We need a stiff backing for the rubber wiper at each end of a guide block, 200,000 a year. Rubber will be bonded to its outer face. The inner face lies flat on a plastic cap, helps to clamp it, and shuts in the hooks of two wires.

Take the rail's centreline and the bed as datum. The cap's face is about 19.5 mm wide and runs from about 2.2 to 9.7 mm up, with 0.8 mm corner cuts. The rail is 9 mm wide and 6.5 mm high, with 0.3 mm edge chamfers. The backing must never touch it, and the rubber needs room to flex between them.

Two M1.6 screws with 2.4 mm heads pass through at 7.8 mm out and 7.6 mm up, one each side. Oil is injected 8.2 mm up on the centreline, through a 1.2 mm hole in the cap. Expect damp air and oil.

A flat piece in this number is a stamping. DC01 strip, 0.4 mm thick, pierces cleanly and costs little. Phosphate gives the rubber a surface to bond to. It protects the cut edges only modestly, so they rely on the guide's oil in damp air.

The outline stays almost 0.2 mm inside the cap's, so the plate doesn't overhang. The opening clears the rail by 0.6 mm at the top and sides, which leaves the rubber room to bend and keeps steel off the ground faces.

The screw holes are 1.7 mm, a close fit on M1.6. The wiper can shift by 0.05 mm either way at nominal size, and by about 0.1 mm with a screw at the thin end of its tolerance, 1.5 mm over the thread. The steel then still clears the rail by 0.5 mm, but the wiper's lip is squeezed against the rail by only 0.08 mm, so it could stand 0.02 mm off on one side. The screws must therefore be tightened with the block on a rail, where the lip centres the plate. The 1.2 mm oil hole continues the cap's. It leaves 0.5 mm of steel towards the opening and 0.7 mm above, both wider than the strip is thick, as piercing needs.

The part in build123d (millimetres):

```python
"""Seal plate. The seal's steel core; it lies against the cap on x = 0."""

from build123d import *

RAIL_W = 9
RAIL_H = 6.5
RAIL_EDGE = 0.3
BALL_Z = 4.2
BALL_D = 1.6
BALL_Y = 4.8
SEAL_SCREW_AT = (7.8, 7.6)
CLOSE_D = 1.7
CAP_W = 19.6
CAP_TOP = 9.7
CAP_UNDER = 2.2
CAP_CORNER = 0.8
OIL_D = 1.2
OIL_Z = 8.2
SEAL_INSET = 0.2
PLATE_T, PLATE_GAP = 0.4, 0.6  # steel core
ON_FLOOR = (Align.CENTER, Align.MIN)


def pair(y, z):
    return [(y, z), (-y, z)]


def end_outline(inset=0):
    """The outside of cap and seal."""
    with BuildSketch() as outline:
        with Locations((0, CAP_UNDER + inset)):
            Rectangle(CAP_W - 2 * inset, CAP_TOP - CAP_UNDER - 2 * inset, align=ON_FLOOR)
        chamfer(outline.vertices(), CAP_CORNER)
    return outline.sketch


def rail_opening(gap, tongues=False):
    """The room round the rail. Tongues would reach into the ball grooves in the rail's sides; this plate has none."""
    with BuildSketch() as opening:
        Rectangle(RAIL_W + 2 * gap, RAIL_H + gap, align=ON_FLOOR)
        chamfer(opening.vertices().group_by(Axis.Y)[-1], RAIL_EDGE + gap / 2)
        if tongues:
            with Locations(*pair(BALL_Y, BALL_Z)):
                Circle(BALL_D / 2 - gap, mode=Mode.SUBTRACT)
    return opening.sketch


def plate_section():
    with BuildSketch() as profile:
        add(end_outline(SEAL_INSET))
        add(rail_opening(PLATE_GAP), mode=Mode.SUBTRACT)
        with Locations(*pair(*SEAL_SCREW_AT)):
            Circle(CLOSE_D / 2, mode=Mode.SUBTRACT)
        with Locations((0, OIL_Z)):
            Circle(OIL_D / 2, mode=Mode.SUBTRACT)
    return profile.sketch


with BuildPart() as plate:
    with BuildSketch(Plane.YZ):
        add(plate_section())
    extrude(amount=PLATE_T)

result = plate.part
```
